A cable chain travels along the outside of a gantry robot's runway, in a trough at about head height. This part is the trough's front half. The chain's upper run passes above it, and it must catch the chain should that sag or break.

- Chain: 150 mm wide, its middle 90 mm out from the runway's flat side.
- Runway: five M6 threads in a line, 300 mm apart, the first 100 mm from the rear half's end.
- The rear half's floor lies 32 mm below that line, and the two must meet flush.
- Length to cover: 1400 mm.
- Screws must be reachable from the aisle with a straight driver.
- Someone will lean on the outer edge: 200 N.
- Dust and oil mist.
- Thirty a year.

A long open trough with one fixing side is a natural folded sheet. I use 3 mm galvanised DX51D, laser-cut and bent twice into a floor and two walls, 1400 mm long and 180 mm wide. The chain then has 12 mm of room on each side.

The wall against the runway is 44 mm high and has five 6.6 mm holes, 32 mm up. The outer wall is only 24 mm high, so a driver passes straight over it to the screws. Both bends have a 3 mm inner radius, which the brake makes in one stroke each.

Leaning with 200 N on the outer edge bends the inner corner. Over one 300 mm screw pitch that is 200 × 177 / 450 = 79 MPa. In 2 mm sheet it would be 177 MPa, too near the yield of soft sheet. The zinc coating makes painting unnecessary.

CAD program (CadQuery, mm):

```python
"""X front tray."""

import cadquery as cq

SHEET, BEND_R = 3, 3
CLEARANCE = {5: 5.5, 6: 6.6, 8: 9, 10: 11, 12: 13.5, 16: 17.5}


def row(length, pitch):
    """Evenly spaced stations, centred on a length."""
    count = int((length - 30) // pitch) + 1
    return [(length - (count - 1) * pitch) / 2 + k * pitch for k in range(count)]


X_TRAY_L, X_TRAY_W, X_TRAY_WALL, X_TRAY_LIP, X_TRAY_SCREW_Z = 1400, 180, 44, 24, 32
X_TRAY_SCREWS = row(X_TRAY_L, 300)


def tray_line(width, low, high):
    return [(-width / 2, low), (-width / 2, 0), (width / 2, 0), (width / 2, high)]


X_TRAY_LINE = tray_line(X_TRAY_W, X_TRAY_LIP, X_TRAY_WALL)
inner = [
    (X_TRAY_W / 2 - SHEET, X_TRAY_WALL),
    (X_TRAY_W / 2 - SHEET, SHEET),
    (-X_TRAY_W / 2 + SHEET, SHEET),
    (-X_TRAY_W / 2 + SHEET, X_TRAY_LIP),
]

tray = (
    cq.Workplane("YZ")
    .polyline(X_TRAY_LINE + inner)
    .close()
    .extrude(X_TRAY_L)
    .edges("|X and >>Z[1]")
    .fillet(BEND_R)
    .edges("|X and <Z")
    .fillet(BEND_R + SHEET)
)

screws = (
    cq.Workplane("XZ", origin=(0, X_TRAY_W / 2, X_TRAY_SCREW_Z))
    .pushPoints([(x, 0) for x in X_TRAY_SCREWS])
    .circle(CLEARANCE[6] / 2)
    .extrude(5)
)

result = tray.cut(screws)
```
